This part closes one end of a robot's spring balancer and passes its pull, up to 9.2 kN, from a steel bracket to the spring tube. The tube is 190.5 mm outside, with an internal thread of 180 × 2 mm for 20 mm from its mouth; the bracket, 76 × 31.75 mm in section, is joined in the middle of the outer face, 8 mm outside the mouth. Inside, the piston's rod comes to 23 mm from the mouth, and the piston must be able to breathe. The springs twist a little as they work and mustn't undo the joint in two million strokes. Yearly need: 3,000.

The head has to come off the tube for the springs to go in, so it screws in. It is a solid disc turned from S235, which also welds well to the bracket.

The flange is 8 mm thick, as the bracket's position asks, and covers the tube's end. Behind it the threaded plug reaches 20 mm into the tube, 3 mm short of the rod. A 5 mm groove under the flange gives the threading tool its run-out and leaves 15 mm of thread. On 180 mm that is far more than 9.2 kN needs, but it keeps the head square.

Against unwinding, an M8 hole runs in from the rim at mid-thread. It is drilled together with the tube, so that one set screw crosses the joint. An 8 mm vent, 76 mm off centre, lets the piston breathe and lies clear of the bracket. The outer edge has a 2.75 mm chamfer.

The model, in build123d:

```python
"""Balancer head. Its outer face is z = 0; the tube's mouth lies at z = 8, and the plug points to +z, into the tube."""

import math
from collections import namedtuple
from functools import cache
from build123d import *

SKID_H = 101.6
LEAD = 0.5  # lead-in chamfer
PITCH = {3: 0.5, 4: 0.7, 5: 0.8, 6: 1, 8: 1.25, 10: 1.5, 12: 1.75, 16: 2, 20: 2.5}
TAP_DRILL = {3: 2.5, 4: 3.3, 5: 4.2, 6: 5, 8: 6.8, 10: 8.5, 12: 10.2, 16: 14, 20: 17.5}


def level(z, x=0, y=0, way=1):
    """A plane that faces up (way 1) or down (-1)."""
    return Plane((x, y, z), (1, 0, 0), (0, 0, way))


def facing(x, y=0, z=0, way=1):
    """A plane that faces forward (way 1) or back (-1)."""
    return Plane((x, y, z), (0, 1, 0), (way, 0, 0))


def polar(r, angle, x=0, y=0):
    return (x + r * math.cos(math.radians(angle)), y + r * math.sin(math.radians(angle)))


def rect(u0, u1, v0, v1, r=0):
    return [(u0, v0, r), (u1, v0, r), (u1, v1, r), (u0, v1, r)]


def outline(corners, plane=Plane.XY):
    """A sketch through corners (u, v), or (u, v, radius) where they are rounded."""
    spots, bends = [Vector(c[0], c[1]) for c in corners], []
    for k, (corner, at) in enumerate(zip(corners, spots)):
        r = corner[2] if len(corner) > 2 else 0
        if not r:
            bends.append([at])
            continue
        back, on = (spots[k - 1] - at).normalized(), (spots[(k + 1) % len(spots)] - at).normalized()
        half = math.acos(back.dot(on)) / 2
        bends.append([at + back * (r / math.tan(half)), at + (back + on).normalized() * (r / math.sin(half) - r), at + on * (r / math.tan(half))])
    edges = []
    for bend, following in zip(bends, bends[1:] + bends[:1]):
        if len(bend) == 3:
            edges.append(Edge.make_three_point_arc(*bend))
        if (following[0] - bend[-1]).length > 1e-6:
            edges.append(Edge.make_line(bend[-1], following[0]))
    return plane * Face(Wire(edges))


def turned(profile, plane=Plane.XY, mode=Mode.ADD):
    """A profile of (radius, height) revolved about its plane's normal."""
    return revolve(outline(profile, Plane(plane.origin, plane.x_dir, -plane.y_dir)), Axis(plane.origin, plane.z_dir), mode=mode)


def drum(r, z0, z1, plane=Plane.XY, mode=Mode.ADD, bore=0):
    return turned(rect(bore / 2, r, z0, z1), plane, mode)


def stepped(start, outside, inside=(), lead=LEAD):
    """A turned profile: from start, each (diameter, up to) outside and inside, with a lead-in on every standing edge."""
    def run(steps):
        return [(d / 2, z) for (d, end), (_, begin) in zip(steps, [(0, start), *steps]) for z in (begin, end)]
    corners, profile = run(outside) + run(inside or [(0, outside[-1][1])])[::-1], []
    for k, corner in enumerate(corners):
        at = Vector(*corner)
        back, on = Vector(*corners[k - 1]) - at, Vector(*corners[(k + 1) % len(corners)]) - at
        if corner[0] and on.cross(back).Z > 0 and min(back.length, on.length) > 3.2 * lead:
            profile += [tuple(at + v.normalized() * lead)[:2] for v in (back, on)]
        else:
            profile.append(corner)
    return profile


Drill = namedtuple("Drill", "plane d depth tap thread flat sink reamed", defaults=(0, 0, False, 0, False))


def moved_to(plane, spot, height=0):
    return Plane(plane.from_local_coords((*spot, height)), plane.x_dir, plane.z_dir)


def tap_holes(plane, spots, size, thread, through=False):
    return [Drill(moved_to(plane, s), TAP_DRILL[size], thread + (4 if through else 2) * PITCH[size], size, thread + 2 * PITCH[size] * through) for s in spots]


def tap_each(planes, size, thread, through=False):
    return [h for plane in planes for h in tap_holes(plane, [(0, 0)], size, thread, through)]


def drill(holes):
    """Drills, countersinks and taps."""
    def tool(h):
        r, mouth = h.d / 2, (h.tap or h.d) / 2
        profile = [(0, 0), (h.sink / 2, 0), (mouth, mouth - h.sink / 2)] if h.sink else [(0, 0), (mouth, 0)]
        profile += [(mouth, -h.thread), (r, -h.thread)] if h.tap else []
        profile += [(r, -h.depth), (0, -h.depth - (0 if h.flat else r / math.tan(math.radians(59))))]
        return h.plane * Solid.revolve(outline(profile, Plane.XZ), 360, Axis.Z)
    for flat in (True, False):
        if tools := [tool(h) for h in holes if h.flat == flat]:
            add(tools, mode=Mode.SUBTRACT)


CAN_D = 190.5
HEAD_T = 8
CAN_THREAD = 180
CAN_THREAD_L = 20
HEAD_LOCK_Z, HEAD_LOCK_L = 12.5, 16  # a set screw crosses the thread between tube and head


def head_lock(z=0):
    return facing(CAN_D / 2, 0, z + HEAD_LOCK_Z)


HEAD_LOCK_HOLES = tap_each([head_lock(HEAD_T)], 8, HEAD_LOCK_L + 2)
HEAD_VENT, HEAD_EDGE = Drill(level(0, *polar(76, 12), way=-1), 8, HEAD_T + CAN_THREAD_L + 1), 3  # the piston breathes through it


@cache
def make_balancer_head():
    with BuildPart() as head:
        turned(stepped(0, [(CAN_D - 0.5, HEAD_T), (CAN_THREAD, HEAD_T + CAN_THREAD_L)], lead=1))
        drum(CAN_D / 2, HEAD_T, HEAD_T + 5, mode=Mode.SUBTRACT, bore=CAN_THREAD - 3)
        turned([(CAN_D / 2 - HEAD_EDGE, 0), (CAN_D / 2, 0), (CAN_D / 2, HEAD_EDGE)], mode=Mode.SUBTRACT)
        drill([*HEAD_LOCK_HOLES, HEAD_VENT])
    return head.part


ROBOT = Pos(0, 0, SKID_H)


def point(frame, *spot):
    return [round(v, 4) for v in (frame * Pos(*spot or (0, 0, 0))).position]


MOTOR_CORES = {"J1": ("10 mm2", 24), "J2": ("10 mm2", 24), "J3": ("10 mm2", 24), "J4": ("2.5 mm2", 10), "J5": ("1.5 mm2", 7.5), "J6": ("1.5 mm2", 7.5)}  # wire and amps
FREE_LENGTHS = {"signal": 365, "backup": 185, "arm power": 350, "wrist power": 290, "user": 255, "panel earth": 240, "base earth": 240, "turret low": 840, "turret high": 105, "arm low": 772, "arm high": 158,
                "tail": 640, "wrist": 255, "right": 275, "left": 275, "jacket": 90, "coil 0": 615}
for axis, lengths in zip(MOTOR_CORES, ((275, 132, 125), (250, 360, 405), (290, 360, 405), (275, 285, 305), (305, 110, 140), (310, 205, 210))):
    FREE_LENGTHS |= {f"{axis} {end}": length for end, length in zip(("board", "motor", "encoder"), lengths)}


def run(start, end, frame=ROBOT, *spots):
    return [start, FREE_LENGTHS[start if end == "base" else end], *(point(frame, *spot) for spot in spots), end]


result = make_balancer_head()
```
